A 9 V block battery lies flat in a toy car and must not rattle, whatever its make. Its far end is held by a fixed stop, and between its foot, 26.5 mm wide and 17.5 high, and an upright wall there remain 4.8 mm for the longest cell and 6.8 for the shortest. This part fills that gap. The wall rises 10 mm from the floor, and along its foot runs a channel for four thin wires, 1.2 mm wide and 3.8 high, which should be kept shut. The battery is changed by hand from above; 20,000 are needed a year.

A 2 mm spread in a gap of 5 to 7 mm asks for something soft and thick. A moulded spring finger would have to bend 2 mm within that space; foam does it without a mould.

At 8 mm thick the pad is squeezed 15% by the shortest cell, (8 − 6.8) / 8, and 40% by the longest, (8 − 4.8) / 8. So it always presses, and never goes solid.

It is 24 mm long, just inside the battery's width, and 8 mm high. Stuck to the wall with its lower edge on the channel, it is the lid over the wires; it then has 6.2 mm of wall to stick to and stands 1.8 mm above its edge.

A steel-rule die cuts it from self-adhesive strip, with 1 mm corner radii.

The model, in CadQuery:

```python
"""Battery pad. Self-adhesive foam, as cut, with its sticky face on z = 0: it presses any length of cell against the fixed stop, and keeps it from rattling"""

import cadquery as cq

FOAM_L, FOAM_H, FOAM_T, FOAM_R = 24, 8, 8, 1  # squeezed 40% by the longest cell, 15% by the shortest

pad = (
    cq.Workplane("XY")
    .rect(FOAM_L, FOAM_H)
    .extrude(FOAM_T)
    .edges("|Z")
    .fillet(FOAM_R)
)

result = pad
```
